A turned wooden handle has a slit neck, and a steel tang is driven into the slit. Something must stop the neck from splitting.

- Datum: end of the neck.
- Neck: 11.28 mm diameter, 6.6 mm long, 1 mm chamfer at the end, then a wider wooden shoulder of 14.4 mm.
- Tang: 7.5 x 2 mm, entering along the axis into a 1.9 mm slit, so it forces the halves apart. Above it the steel widens to 10 mm and needs a hard seat. The step's inner and outer corners are rounded by 0.5 mm.
- A 2 mm pin is driven in from one side, square through the tang's flat, 3.3 mm below the neck's end.
- Hinge cheeks sweep past 0.8 mm above the neck's end.
- Visible, and touched by the hand.
- Yearly quantity: 30,000.

A closed cup does two jobs: its wall hoops the neck and its end gives the steel a seat. Brass C260 draws well, so the cup is blanked, drawn from 0.4 mm sheet, pierced and then nickel plated for the hand.

The outside is 12 mm and the bore 11.2, which makes a press fit of 0.08 mm on the neck. The driven tang tightens it further. At 7 mm long the cup covers the whole neck down to the wooden shoulder.

The 0.4 mm end leaves another 0.4 mm to the passing cheeks. Its slot is 8.8 x 2.3 mm. That clears the tang and the radii at its root, but the 10 mm steel above can't pass and rests on it. Its rounded corners leave only 0.1 mm of flat on the brass at each side, so it may bed in a little when driven.

Drawing needs a radius at the bottom. It is 0.8 mm inside and so clears the neck's 1 mm chamfer. A single 2.2 mm hole on one side admits the pin.

The model, in OpenSCAD:

```openscad
// Ferrule, upside down: the closed end's outside lies on z = 0, the neck's end on z = 0.4. The pin (STUD) enters from -y.

$fn = 96;

CLEAR = [[2, 2.2], [2.5, 2.7]];
LEAF_T = 2;
FERRULE_D = 12;
FERRULE_L = 7;
FERRULE_T = 0.4;
FERRULE_R = 0.8;
TANG_W = 7.5;
SLOT = [TANG_W + 1.3, LEAF_T + 0.3, 0.3];  // in the ferrule, for the tang
STUD_D = 2;
STUD_Z = 3.3;

eps = 0.01;

// cylinder on z = 0 with its lower edge rounded
module rounded_cylinder(d, h, r) {
    rotate_extrude()
        hull() {
            square([d / 2 - r, h]);
            translate([0, r]) square([d / 2, h - r]);
            translate([d / 2 - r, r]) circle(r);
        }
}

module ferrule() {
    difference() {
        rounded_cylinder(FERRULE_D, FERRULE_L, FERRULE_R + FERRULE_T);
        translate([0, 0, FERRULE_T])
            rounded_cylinder(FERRULE_D - 2 * FERRULE_T, FERRULE_L - FERRULE_T + eps, FERRULE_R);
    }
}

module slot() {
    slot_w = SLOT[0];
    slot_h = SLOT[1];
    slot_r = SLOT[2];
    translate([0, 0, -eps])
        linear_extrude(FERRULE_T + 2 * eps)
            offset(r = slot_r)
                square([slot_w - 2 * slot_r, slot_h - 2 * slot_r], center = true);
}

module stud_hole() {
    translate([0, 0, FERRULE_T + STUD_Z])
        rotate([90, 0, 0])
            cylinder(d = lookup(STUD_D, CLEAR), h = FERRULE_D);
}

difference() {
    ferrule();
    slot();
    stud_hole();
}
```
